Each of the six copper terminals in a circuit breaker is locked to the back of its moulded casing from above and below, and this is the lower lock, needed 18,000 times a year. The bar is 25 mm thick and has a groove across its underside, 8 wide and 2 deep, that starts at the casing's rear face; measured from the bar's middle, the casing offers two M6 threads at ±18, 26.5 below, and moulded ribs leave 36 free to each side and 39 below. Contact springs push an upper bar out backwards with 616 N, which upper and lower lock share, and under the upper bars another live clamp begins 60 below the bar's middle, to which 14 mm of air must remain.

The lock has to fill a groove and reach two screws, and a plain angle does both. At 18,000 a year it comes complete from a progressive die, in 2 mm DC01, which takes the tight bend of 1 mm inside radius. Zinc plating keeps rust off.

The lip is 8 long and 2 thick, like the groove, and holds the bar both ways. The other leg lies flat on the casing and ends 35 below the bar's middle. That covers the screws and leaves 25 mm of air to the clamp below.

Half the contact force, 308 N, pulls at the lip, 9 mm from the edge of a 12 mm washer. Over the 57 mm width that bends the leg with 308 × 9/(57 × 2²/6) = 73 MPa. The screw holes are 6.6, and the two free corners are rounded by 2.

The model, in FreeCAD:

```python
"""Bottom clamp, drawn upside down: z points down from the bar's middle, y backwards from the casing's rear face."""

import math
import FreeCAD as App
import Part
from FreeCAD import Vector

SIDES = (-1, 1)

BAR_T = 25
CLAMP_W, CLAMP_T, CLAMP_REACH, CLAMP_LIP, CLAMP_SCREW = 57, 2, 35, 8, (18, 26.5)

lip = BAR_T / 2 - CLAMP_T / 2

# Bends of the sheet, about a common centre
inside_r = 1
outside_r = inside_r + CLAMP_T
bend_y = outside_r
bend_z = lip - CLAMP_T / 2 + outside_r


def point(y, z):
    """A point of the section, on the clamp's left end."""
    return Vector(-CLAMP_W / 2, y, z)


def bend(r):
    """The quarter arc from the upright to the lip."""
    d = r * math.cos(math.radians(45))
    return Part.Arc(
        point(bend_y - r, bend_z),
        point(bend_y - d, bend_z - d),
        point(bend_y, bend_z - r),
    ).toShape()


outside = Part.makePolygon([
    point(bend_y, bend_z - outside_r),
    point(CLAMP_LIP, bend_z - outside_r),
    point(CLAMP_LIP, bend_z - inside_r),
    point(bend_y, bend_z - inside_r),
])
upright = Part.makePolygon([
    point(CLAMP_T, bend_z),
    point(CLAMP_T, CLAMP_REACH),
    point(0, CLAMP_REACH),
    point(0, bend_z),
])
section = Part.Wire([bend(outside_r)] + outside.Edges + [bend(inside_r)] + upright.Edges)
clamp = Part.Face(section).extrude(Vector(CLAMP_W, 0, 0))

top_corners = [
    e for e in clamp.Edges
    if abs(e.CenterOfMass.z - CLAMP_REACH) < 1e-4
    and abs(abs(e.CenterOfMass.x) - CLAMP_W / 2) < 1e-4
]
clamp = clamp.makeFillet(2, top_corners)

for side in SIDES:
    clamp = clamp.cut(Part.makeCylinder(
        6.6 / 2, CLAMP_T + 2, Vector(side * CLAMP_SCREW[0], -1, CLAMP_SCREW[1]), Vector(0, 1, 0)
    ))

result = clamp
Part.show(result)
```
